- The top of a microscope's tube: it holds the eyepiece on the optical axis, at the right height.
- Datum: the top face of the collar below, 27.5 mm across, with a 25 × 0.5 mm thread 7 mm deep.
- The eyepiece rests on the upper rim, which must lie 51.5 mm above the datum.
- Eyepieces are 23.2 mm across and reach up to 42 mm down from the rim. The standard bore is 23.292 to 23.342 mm.
- The eyepiece's cap is 28 mm across, with a flat underside out to 26.8 mm. Users lift it by its edge.
- Light needs a clear way of 16 mm.
- Eyepieces are swapped by hand, daily, in dry rooms.
- One per microscope, 1,500 a year.

Drawn brass tube is close to the shape, so the piece is turned from it and lacquered. The outside is 26 mm: the eyepiece's cap overhangs it by 1 mm all round, enough for fingertips, and still rests on a flat rim.

The bore is 23.3 mm, within the standard, and runs 44 mm deep, 2 mm more than the longest eyepiece. Below that it narrows to 22 mm. Carried right through, the 23.3 mm bore would leave only about 0.5 mm of wall at the groove behind the 25 mm thread; the step leaves about 1.2 mm.

The male thread is 5 mm long in a 7 mm socket, so the shoulder seats on the collar and sets the rim 51.5 mm above it.

The model, in FreeCAD:

```python
"""Eyepiece tube."""

from math import copysign
import FreeCAD as App
import Part
from FreeCAD import Vector

DRAW_THREAD = (25, 0.5)
SPIGOT_L = 5
DRAW_D, DRAW_L = 26, 51.5
EYEPIECE_BORE = 23.3
DRAW_BORE = 22
DRAW_SEAT_L = 44


def half(*corners):
    """Half section of a turned piece, through corners (diameter, z)."""
    points = [Vector(d / 2, 0, z) for d, z in corners]
    return Part.Face(Part.makePolygon(points + points[:1]))


def relief(thread):
    """Width and depth of the groove in which a male thread ends."""
    return max(0.9, round(1.3 * thread[1], 1)), round(0.65 * thread[1], 2)


def spigot(thread, shoulder, tip):
    """Corners of a male thread from shoulder to tip: relief, thread, lead chamfer."""
    d, (width, depth), way = thread[0], relief(thread), copysign(1, tip - shoulder)
    start = shoulder + way * width
    return [(d - 2 * depth, shoulder), (d - 2 * depth, start), (d, start), (d, tip - way * depth), (d - 2 * depth, tip)]


tube = half(
    (EYEPIECE_BORE, DRAW_L),
    (DRAW_D, DRAW_L),
    (DRAW_D, 0),
    *spigot(DRAW_THREAD, 0, -SPIGOT_L),
    (DRAW_BORE, -SPIGOT_L),
    (DRAW_BORE, DRAW_L - DRAW_SEAT_L),
    (EYEPIECE_BORE, DRAW_L - DRAW_SEAT_L),
).revolve(Vector(0, 0, 0), Vector(0, 0, 1), 360)

result = tube
Part.show(result)
```
